We need the cover that closes a servo's gear room, holds the upper ends of three axes and bolts the servo to its frame. Heights are in mm from its underside, x from the middle of the 66×30 case.

- Case rim 63.6×27.6, corner radius 2, top at 1.9, with a 0.7 cord seal.
- M3 case screws from below at (±29.6, ±11.5), tips at 7.4.
- Output, x −17.85: bearing 12×3.5 from 12.6 to 16.1; Ø8.5 O-ring centred at 17.0; the arm sits above 18.4.
- Pin bushes at x 0 and 15.7: Ø4.23, tops at 15.4, with Ø6 flanges whose upper faces lie at 12.8.
- Gears: Ø26.6 at the output up to 8.5; Ø25.0 at x 0 up to 12.2; at x 15.7, Ø25.5 up to 2.8, Ø16.4 up to 7.8 and Ø8.8 up to 12.2.
- Frame: four M4 screws on 75×17.5.

At stall the bearing pushes with up to 820 N and the frame reacts 14.7 N m. Splashes occur. Make 1,500 yearly.

Bearing, bushes and frame screws all load this cover, so I keep them in one piece of 6061-T6, milled from flat bar and anodised. All gear-train seats are cut in one set-up, which keeps their spacing true.

The gear room follows the wheels: 13.7 mm radius low down for the output gear, 13 mm above it. Its ceiling at 12.8 mm stops the bush flanges. Round collars, up to 17.9 mm, cover the bearing and give the O-ring an 8.1 mm bore. A panel at 16.9 mm leaves 0.9 mm over the bush bores, but only about 0.4 mm at its bevel beside the centre one.

The bearing seat's floor stays 0.15 mm above the bearing, so the screws cannot load it endways.

The ears are 3.9 mm thick with a 0.5 mm root radius. Their open 5.5 mm seats give an M4 screw 0.75 mm of adjustment all round. The M3 threads are blind, which keeps splashes out. Eight ticks round the shaft help to set the arm.

The model, in CadQuery:

```python
"""Top cover."""

from math import cos, radians, sin, tan
import cadquery as cq

LENGTH, WIDTH, CORNER_R = 66, 30, 1
RIM_L, RIM_W, RIM_R, RIM_H = 63.6, 27.6, 2, 2
RIM_PLAY = 0.06
SEAM = 0.1  # the rims seat at the screws, and the skirts stay this far apart
LEAD_IN, EDGE_BREAK = 0.3, 0.2
SEAL_GLAND = 1
SCREW_X = 29.6
SCREW_Y = 11.5
SCREW_D = 3
SCREWS = [(i * SCREW_X, j * SCREW_Y) for i in (-1, 1) for j in (-1, 1)]
OUTPUT_X, CENTRE_X, REAR_X = -17.85, 0, 15.7
EAR_SPAN, EAR_T, EAR_ROOT_R = 82, 3.9, 0.5
MOUNT_X, MOUNT_Y, MOUNT_D, MOUNT_MOUTH, MOUTH_R = 37.5, 8.75, 5.5, 3, 0.5
ROOF, NOSE_R, BEVEL = 13.4, 4, 1
PLATEAU_R, PLATEAU_TOP, PLATEAU_BEVEL = 13.8, 14.9, 0.8
COLLARS = [(9.2, 16.4), (6.9, 17.9)]  # radius and top of the two round steps
COVER_H = COLLARS[-1][1]
PANEL_W, PANEL_TOP, PANEL_SCOOP_R, PANEL_CORNER_R = 24.6, 16.9, 15.3, 4
VEE_X, VEE_Y, VEE_R, VEE_DEPTH = 4.3, 6.2, 1.2, 1
SLOPE_X, SLOPE = 23.5, 25
TICKS, TICK_FROM, TICK_TO, TICK_BALL, TICK_DEPTH = 8, 10.5, 13.6, 1.5, 0.3
SHAFT_HOLE = 8.1
LOW_ROOM_R, LOW_ROOM_H, HIGH_ROOM_R, HIGH_ROOM_H = 13.7, 9.1, 13, 12.8  # the gear room; under its ceiling the bushes' 0.4 thick flanges leave the gears 0.2 of end float
UPPER_SEAT_H, RING_RELIEF_D, RING_RELIEF_H = 16.25, 10.4, 0.15  # the seat's floor stays 0.15 off the bearing
COVER_BUSH_H, BUSH_PILOT_D = 15.5, 3.7
COVER_THREAD, COVER_DRILL_D, COVER_DRILL_H = 6.5, 2.5, 8  # blind, from the rim's flat seat
COVER_SPOT_D, DRILL_POINT = 3.4, 140  # the spot centres the core drill, and stays as the screw's lead-in
BUSH_D = 4.2
REAM_ROOM = 0.5
UPPER_BEARING = (8, 9.6, 12, 3.5)  # MR128ZZ


def mouths(part, z, d):
    """The round edges at height z, up to diameter d."""
    return part.edges("%CIRCLE").filter(lambda e: abs(e.Center().z - z) < 1e-4 and 2 * e.radius() < d + 1e-4)


def cylinder(x, d, height):
    return cq.Workplane("XY", origin=(x, 0, 0)).circle(d / 2).extrude(height)


def roof_outline():
    x, y = LENGTH / 2, WIDTH / 2
    return (
        cq.Workplane("XY")
        .moveTo(-x + NOSE_R, y)
        .lineTo(x - CORNER_R, y)
        .tangentArcPoint((x, y - CORNER_R), relative=False)
        .lineTo(x, -y + CORNER_R)
        .tangentArcPoint((x - CORNER_R, -y), relative=False)
        .lineTo(-x + NOSE_R, -y)
        .tangentArcPoint((-x, -y + NOSE_R), relative=False)
        .lineTo(-x, y - NOSE_R)
        .tangentArcPoint((-x + NOSE_R, y), relative=False)
        .close()
    )


def plateau_outline():
    """Round about the shaft; it runs out over the slope."""
    return (
        cq.Workplane("XY")
        .center(LENGTH / 4, 0)
        .slot2D(2 * (LENGTH / 4 - OUTPUT_X) + 2 * PLATEAU_R, 2 * PLATEAU_R)
    )


def panel_outline():
    """Scooped round the ticks; it runs out over the slope."""
    panel = (
        cq.Sketch()
        .push([(OUTPUT_X + LENGTH / 2, 0)])
        .rect(LENGTH, PANEL_W)
        .reset()
        .push([(OUTPUT_X, 0)])
        .circle(PANEL_SCOOP_R, mode="s")
        .reset()
        .vertices("<X")
        .fillet(PANEL_CORNER_R)
        .reset()
    )
    return cq.Workplane("XY").placeSketch(panel)


def terrace(outline, top, bevel):
    return (
        outline.extrude(top)
        .edges(">Z")
        .filter(lambda e: e.Center().x < LENGTH / 2 - CORNER_R)
        .chamfer(bevel)
    )


# The terraces, each with its bevel
cover = (
    terrace(roof_outline(), ROOF, BEVEL)
    .union(terrace(plateau_outline(), PLATEAU_TOP, PLATEAU_BEVEL))
    .union(terrace(panel_outline(), PANEL_TOP, BEVEL))
)
for radius, top in COLLARS:
    cover = cover.union(cylinder(OUTPUT_X, 2 * radius, top).faces(">Z").edges().chamfer(BEVEL))
cover = cover.intersect(roof_outline().extrude(COVER_H))

# V groove in the panel, and the slope at the motor end
vee = (
    cq.Workplane("XY", origin=(0, 0, PANEL_TOP))
    .moveTo(LENGTH / 2, -VEE_Y)
    .lineTo(VEE_X + VEE_R, -VEE_Y)
    .tangentArcPoint((VEE_X, -VEE_Y + VEE_R), relative=False)
    .lineTo(VEE_X, VEE_Y - VEE_R)
    .tangentArcPoint((VEE_X + VEE_R, VEE_Y), relative=False)
    .lineTo(LENGTH / 2, VEE_Y)
    .wire()
)
cover = cover.cut(
    cq.Workplane("YZ", origin=(LENGTH / 2, -VEE_Y, PANEL_TOP)).polygon(4, 2 * VEE_DEPTH).sweep(vee)
)
slope = cq.Plane(
    origin=(SLOPE_X, 0, PANEL_TOP),
    xDir=(cos(radians(SLOPE)), 0, -sin(radians(SLOPE))),
    normal=(sin(radians(SLOPE)), 0, cos(radians(SLOPE))),
)
cover = cover.cut(cq.Workplane(slope).rect(LENGTH, 2 * WIDTH).extrude(COVER_H))

# Ticks round the shaft
ball_r = TICK_BALL / 2
tick = (
    cq.Workplane("XY")
    .moveTo(TICK_FROM - ball_r, 0)
    .threePointArc((TICK_FROM - ball_r * cos(radians(45)), ball_r * sin(radians(45))), (TICK_FROM, ball_r))
    .lineTo(TICK_TO, ball_r)
    .tangentArcPoint((TICK_TO + ball_r, 0), relative=False)
    .close()
    .revolve(360, (0, 0, 0), (1, 0, 0))
)
for i in range(TICKS):
    cover = cover.cut(
        tick.rotate((0, 0, 0), (0, 0, 1), i * 360 / TICKS)
        .translate((OUTPUT_X, 0, PLATEAU_TOP + ball_r - TICK_DEPTH))
    )

# The ears, and the blend at their root
ears = (
    cq.Workplane("XY")
    .rect(EAR_SPAN, WIDTH)
    .extrude(EAR_T)
    .edges("|Z")
    .fillet(CORNER_R)
    .cut(cq.Workplane("XY").rarray(2 * MOUNT_X, 2 * MOUNT_Y, 2, 2).circle(MOUNT_D / 2).extrude(EAR_T))
    .cut(
        cq.Workplane("XY")
        .rarray(EAR_SPAN, 2 * MOUNT_Y, 2, 2)
        .rect(EAR_SPAN - 2 * MOUNT_X, MOUNT_MOUTH)
        .extrude(EAR_T)
    )
    .edges("|Z")
    .filter(lambda e: abs(e.Center().x) > EAR_SPAN / 2 - 0.01 and abs(e.Center().y) < MOUNT_Y + MOUNT_MOUTH)
    .fillet(MOUTH_R)
)
cover = cover.union(ears)
blend = (
    cq.Workplane("YZ", origin=(-LENGTH / 2 + NOSE_R, WIDTH / 2 + EAR_ROOT_R, EAR_T + EAR_ROOT_R))
    .moveTo(0, -EAR_ROOT_R)
    .lineTo(0, -1.5 * EAR_ROOT_R)
    .lineTo(-1.5 * EAR_ROOT_R, -1.5 * EAR_ROOT_R)
    .lineTo(-1.5 * EAR_ROOT_R, 0)
    .lineTo(-EAR_ROOT_R, 0)
    .threePointArc((-EAR_ROOT_R * cos(radians(45)), -EAR_ROOT_R * sin(radians(45))), (0, -EAR_ROOT_R))
    .close()
    .sweep(roof_outline())
    .intersect(cq.Workplane("XY").box(EAR_SPAN, WIDTH, ROOF, centered=(True, True, False)))
)
cover = cover.union(blend)

# From below: rebate for the rim and its seal, gear room, seats for bearing and bushes, threads
cover = cover.cut(
    cq.Workplane("XY")
    .rect(RIM_L + RIM_PLAY, RIM_W + RIM_PLAY)
    .extrude(RIM_H - SEAM)
    .edges("|Z")
    .fillet(RIM_R + RIM_PLAY / 2)
)
rebate_mouth = cover.faces("<Z").val().innerWires()[0].Edges()
cover = cover.newObject(rebate_mouth).chamfer(SEAL_GLAND - SEAM - RIM_PLAY / 2)
for radius, height in ((LOW_ROOM_R, LOW_ROOM_H), (HIGH_ROOM_R, HIGH_ROOM_H)):
    cover = cover.cut(
        cq.Workplane("XY")
        .center((OUTPUT_X + REAR_X) / 2, 0)
        .slot2D(REAR_X - OUTPUT_X + 2 * radius, 2 * radius)
        .extrude(height)
    )
for d, height in ((UPPER_BEARING[2], UPPER_SEAT_H), (RING_RELIEF_D, UPPER_SEAT_H + RING_RELIEF_H), (SHAFT_HOLE, COVER_H)):
    cover = cover.cut(cylinder(OUTPUT_X, d, height))
for x in (CENTRE_X, REAR_X):
    cover = cover.cut(cylinder(x, BUSH_D, COVER_BUSH_H))
    cover = cover.cut(cylinder(x, BUSH_PILOT_D, COVER_BUSH_H + REAM_ROOM))
cover = mouths(cover, HIGH_ROOM_H, UPPER_BEARING[2]).chamfer(LEAD_IN)
cover = mouths(cover, UPPER_SEAT_H + RING_RELIEF_H, SHAFT_HOLE).chamfer(EDGE_BREAK)
thread = (
    cq.Workplane("XZ")
    .polyline([
        (0, 0),
        (COVER_SPOT_D / 2, 0),
        (SCREW_D / 2, (COVER_SPOT_D - SCREW_D) / 2),
        (SCREW_D / 2, COVER_THREAD),
        (COVER_DRILL_D / 2, COVER_THREAD),
        (COVER_DRILL_D / 2, COVER_DRILL_H),
        (0, COVER_DRILL_H + COVER_DRILL_D / 2 / tan(radians(DRILL_POINT / 2))),
    ])
    .close()
    .revolve(360, (0, 0, 0), (0, 1, 0))
)
for x, y in SCREWS:
    cover = cover.cut(thread.translate((x, y, RIM_H - SEAM)))

result = cover
```
